- Shows a router spindle's ratings for as long as it is in use, amid dust and wiping.
- Lies on the flat top of an aluminium housing, 65 mm wide between bevels. Free length: 78 mm, between a wiring box and the housing's front edge.
- Held by four knurled drive rivets, 2 mm in diameter with 3.6 mm heads, on a rectangle 41 mm across and 68 mm along, centred 39.5 mm from the box.
- The wiring box is laid on it for a moment during assembly.
- No load in use.
- 3,000 a year, with text that may change between batches.

Text and batches may change, so the plate is laser cut from 0.5 mm sheet, which needs no die. It is 5052 aluminium, which stands wiping and the brief contact with the box.

A blank plate would show no ratings, so 800 W, 3-phase 220 V, 3.2 A, 400 Hz and 24,000 rpm are laser engraved in it, 0.05 mm deep. The letters are about 4 mm high and the text fills about 35 x 44 mm, within the middle 37 x 64 mm that is clear of the rivet heads. Its top is toward the wiring box, so that it reads upright when the spindle hangs tool down. Wiping does not take it off as it can ink, and a change of text needs only new lines in the program and a new file for the laser.

At 47 x 74 mm it reaches 3 mm past the rivet centres on every side. That leaves 1.8 mm of metal outside each hole and covers the whole rivet head. It ends 2.5 mm from the box and 1.5 mm from the housing's front edge.

The holes are 2.4 mm for 2 mm rivets, so small errors in the drilled pattern do not buckle the sheet, and the 3.6 mm heads still hold it. The corners are rounded to 2 mm, so that they do not catch a cloth or a hand.

The model, in FreeCAD:

```python
"""Rating plate."""

import FreeCAD as App
import Part
from FreeCAD import Vector

PLATE_W = 47
PLATE_L = 74
PLATE_T = 0.5
PLATE_R = 2
PLATE_HOLE = 2.4
RIVETS = (41, 68)

# The engraved text, with its top toward the wiring box (-Y)
RATINGS = ("800 W", "3 PH 220 V", "3.2 A", "400 Hz", "24000 RPM")
ENGRAVED = 0.05
PEN = 0.5
GRID = 0.6
LETTER_PITCH = 3.6
LINE_PITCH = 10
TEXT_X = 17.4
TEXT_Y = -18.2
# Each letter's strokes, as the x and y of their points on a grid of 4 x 6; new text may need more letters
LETTERS = {
    " ": "",
    ".": "2021",
    "0": "0040460600",
    "2": "064643030040",
    "3": "06464000 0343",
    "4": "060343 4640",
    "8": "0040460600 0343",
    "A": "002640 1232",
    "H": "0006 0343 4046",
    "M": "0006234640",
    "P": "0006464303",
    "R": "0006464303 2340",
    "V": "062046",
    "W": "0610233046",
    "z": "04440040",
}


def corners(across, along):
    return [(x * across / 2, y * along / 2) for x, y in ((1, 1), (-1, 1), (-1, -1), (1, -1))]


def text_strokes():
    """A bar for each stroke of the text, from the engraving's floor to above the plate."""
    bars = []
    for row, line in enumerate(RATINGS):
        for column, letter in enumerate(line):
            left, base = TEXT_X - LETTER_PITCH * column, TEXT_Y + LINE_PITCH * row
            for stroke in LETTERS[letter].split():
                points = [
                    Vector(left - GRID * int(x), base - GRID * int(y), PLATE_T - ENGRAVED)
                    for x, y in zip(stroke[::2], stroke[1::2])
                ]
                for a, b in zip(points, points[1:]):
                    along = (b - a) * (PEN / 2 / (b - a).Length)
                    across = Vector(-along.y, along.x, 0)
                    outline = [a - along - across, b + along - across, b + along + across, a - along + across]
                    face = Part.Face(Part.makePolygon([*outline, outline[0]]))
                    bars.append(face.extrude(Vector(0, 0, PLATE_T)))
    return bars


plate = Part.makeBox(PLATE_W, PLATE_L, PLATE_T, Vector(-PLATE_W / 2, -PLATE_L / 2, 0))
upright = [e for e in plate.Edges if e.BoundBox.ZLength > PLATE_T / 2]
plate = plate.makeFillet(PLATE_R, upright)

holes = [
    Part.makeCylinder(PLATE_HOLE / 2, PLATE_T + 2, Vector(x, y, -1))
    for x, y in corners(*RIVETS)
]
plate = plate.cut(holes + text_strokes())

result = plate
Part.show(result)
```
